- Sets the running play of a slide that guides one end of a clamping beam.
- The slide is 119.9 mm wide and runs between two bronze gibs with legs 10 mm thick. They stand in a slot 141 mm wide, cut through a 40 mm steel plate.
- One shim lies between each gib's back, 334 mm long, and the slot's wall.
- Wanted play: 0.1 mm in all. It must be possible to restore it as the bronze wears.
- Load: the shut clamp tips each slide with 67.5 kN x 0.175 m = 11.8 kN·m, taken by opposite ends of the two gibs.
- Greased surroundings, no sliding on the shim itself.
- 240 a year.

The slot leaves (141 - 120 - 2 x 10)/2 = 0.5 mm behind each gib when the gibs stand 120 mm apart. That is the nominal shim; another thickness is picked if the parts measure differently or the bronze has worn. Shimming is cheaper than grinding each gib to fit.

The shim covers the gib's full 334 mm length, because the tipping moment loads its ends most. With pressure rising evenly toward the ends, each loaded half carries about 53 kN, with a peak near 17 MPa. Thin steel takes that without creeping, as a plastic strip might not.

It is 38 mm wide, 1 mm inside each face of the plate, so no edge sticks out. I cut it by laser from stainless shim stock, which does not rust in the joint, and stick it to the gib so it stays put during fitting.

The part in build123d (millimetres):

```python
"""Gib shim. Stuck on the gib's back. Its thickness is picked to give the slide its play, and again as the gib wears."""

from build123d import *

PLATE_T = 40
HOUSING_TOP = 1186
TOP_T = 12
INSIDE_TOP = HOUSING_TOP - TOP_T
GIB_FOOT = 832
GIB_LONG = INSIDE_TOP - 8 - GIB_FOOT
GIB_SHIM_T = 0.5


def block(x0, x1, y0, y1, z0, z1, mode=Mode.ADD):
    with Locations(((x0 + x1) / 2, (y0 + y1) / 2, (z0 + z1) / 2)):
        Box(abs(x1 - x0), abs(y1 - y0), abs(z1 - z0), mode=mode)


with BuildPart() as part:
    block(1 - PLATE_T, -1, 0, GIB_SHIM_T, -GIB_LONG / 2, GIB_LONG / 2)

result = part.part
```
